A stepper's handlebar post, a steel tube 50 mm outside and 47 mm bore, stands on the rim of an upright steel column, 50 mm outside and 42 mm bore. This part joins them from inside. It stays in the post for good but must come out of the column for service. The column has four 9 mm holes: two in front, 12 and 34 mm below the rim, and one on each side, 23 mm below. A 300 N pull on the handlebar, 1,040 mm above the rim, bends the joint with about 310 N m. The column's bore is free for 65 mm below the rim. The post has two 8 mm holes for plug welds at the back, 12 and 28 mm above the rim. Annual quantity: 30,000.

Two different bores call for a stepped plug. I turn it from thick-walled mild steel tube, since the middle carries little and would only add weight. The upper end is 46.7 mm across and 40 mm long and is welded into the post. The lower end is 41.5 mm across and reaches 47 mm into the column, with a chamfered foot to lead it in.

The lower bore is 25 mm, which leaves a wall of 8.25 mm. That is thick enough to tap M8 for the four screws, so no loose nuts are needed inside the tube. At the rim, 310 N m over a section modulus of 6,090 mm³ gives 51 MPa.

Above the step there are no threads, so the bore opens to 41 mm and saves weight. The two screws in front pull the plug against the column's wall and take up the clearance.

CAD program (OpenSCAD, mm):

```openscad
// Post spigot. z = 0 is the floor, 197 mm below the column's rim; the front faces -y.

$fn = 96;

tube_d = 50;
thin_wall = 1.5;
column_wall = 4;
column_top = 197;
post_screws = [[0, 185], [0, 163], [90, 174], [-90, 174]];  // angle from the front, height
spigot_low = 47;
spigot_high = 40;
spigot_bore = 25;
spigot_mouth = 41;

spigot_radii = [tube_d / 2 - column_wall - 0.25, tube_d / 2 - thin_wall - 0.15];
spigot_hollow = [
    [spigot_mouth / 2, column_top + spigot_high],
    [spigot_mouth / 2, column_top + 9],
    [spigot_bore / 2, column_top + 1]
];

module spigot() {
    low = spigot_radii[0];
    high = spigot_radii[1];
    bore = spigot_bore / 2;
    foot = column_top - spigot_low;
    top = column_top + spigot_high;

    rotate_extrude()
        polygon(concat(
            [
                [bore, foot],
                [low - 1, foot],
                [low, foot + 1],
                [low, column_top],
                [high, column_top + 1],
                [high, top]
            ],
            spigot_hollow
        ));
}

module screw() {
    rotate([90, 0, 0])
        cylinder(d = 8, h = tube_d);  // M8
}

difference() {
    spigot();
    for (s = post_screws)
        translate([0, 0, s[1]])
            rotate(s[0])
                screw();
}
```
